- One of two facing fingers on a robot's electric gripper. Together they lift plastic discs, 40 in diameter.
- Datum: centre of the jaw's top face, x pointing away from the gripper's axis, z towards the work.
- Jaw: 16 × 16 on top, with two M3 threads, 8 deep, at (−3, ±4). Its sides are free for 6 mm below the top.
- The jaw's centre moves from 19 to 9 from the gripper's axis. The opposite jaw mirrors it, so nothing may pass x = −9.
- The disc stands 9 mm out of its holder. The gripper's body should stay at least 30 above the disc.
- Grip force up to 140 N.
- Trainees will crash it now and then, so it should be cheap to replace.
- 3,000 a year.

A disc of radius 20 must be gripped within the jaw's travel. With the gripping face at x = 4, the fingers stand 46 apart when open and close on the disc after 3 mm, with 7 mm left for smaller parts.

The finger is an L, 44 long and 24 wide. Its blade is 9 thick at the root and tapers to 5 at the tip. At 140 N on the tip, the foot tilts about the jaw's outer edge and pulls the two screws with 140 × 44 / 11 = 560 N. The 6 mm foot then bends with 560 × 7 / 144 = 27 MPa, little for 6061-T6.

Both screws lie on one line only 8 apart, so a heel hangs 3 over the jaw's outer end, 0.1 clear, and keeps the finger square. An extruded bar has a radius of about 0.5 in its inner corners. Straight between heel and foot, the jaw's square edge would ride on it and hold the foot 0.2 off. So the section has a groove 1 wide and 1 deep in the heel's inner face, right under the foot, and the radius there ends 0.6 beyond the jaw's edge.

The section is the same across the whole width. Fingers are sawn from bar of that section, drilled in a jig and tumbled, which keeps a spare cheap.

The part in CadQuery (millimetres):

```python
"""Finger."""

import math
import cadquery as cq

CLEAR = {2.5: 2.9, 3: 3.4, 4: 4.5, 5: 5.5, 6: 6.6, 8: 9}
FINGER_LENGTH, FINGER_WIDTH, FINGER_FACE, FINGER_OUT, FINGER_SCREWS = 44, 24, 4, 13, [(-3, -4), (-3, 4)]


def broken(points):
    """An outline with its chamfers: a point (u, v, c) loses c along both of its edges."""
    out = []
    for k, p in enumerate(points):
        if len(p) == 2:
            out.append(p)
            continue
        for q in (points[k - 1], points[(k + 1) % len(points)]):
            share = p[2] / math.dist(p[:2], q[:2])
            out.append((p[0] + (q[0] - p[0]) * share, p[1] + (q[1] - p[1]) * share))
    return out


def finger_profile():
    """The groove under the foot keeps the bar's corner radius clear of the jaw's edge."""
    return [(-8, 0, 0.5), (9.1, 0), (9.1, -1), (8.1, -1), (8.1, -3, 0.5), (FINGER_OUT, -3, 0.5), (FINGER_OUT, 18), (9, FINGER_LENGTH, 1), (FINGER_FACE, FINGER_LENGTH, 1), (FINGER_FACE, 6, 1), (-8, 6, 0.5)]


finger = (
    cq.Workplane("XZ")
    .polyline(broken(finger_profile()))
    .close()
    .extrude(FINGER_WIDTH / 2, both=True)
)
screws = cq.Workplane("XY").pushPoints(FINGER_SCREWS).circle(CLEAR[3] / 2).extrude(6)

result = finger.cut(screws)
```
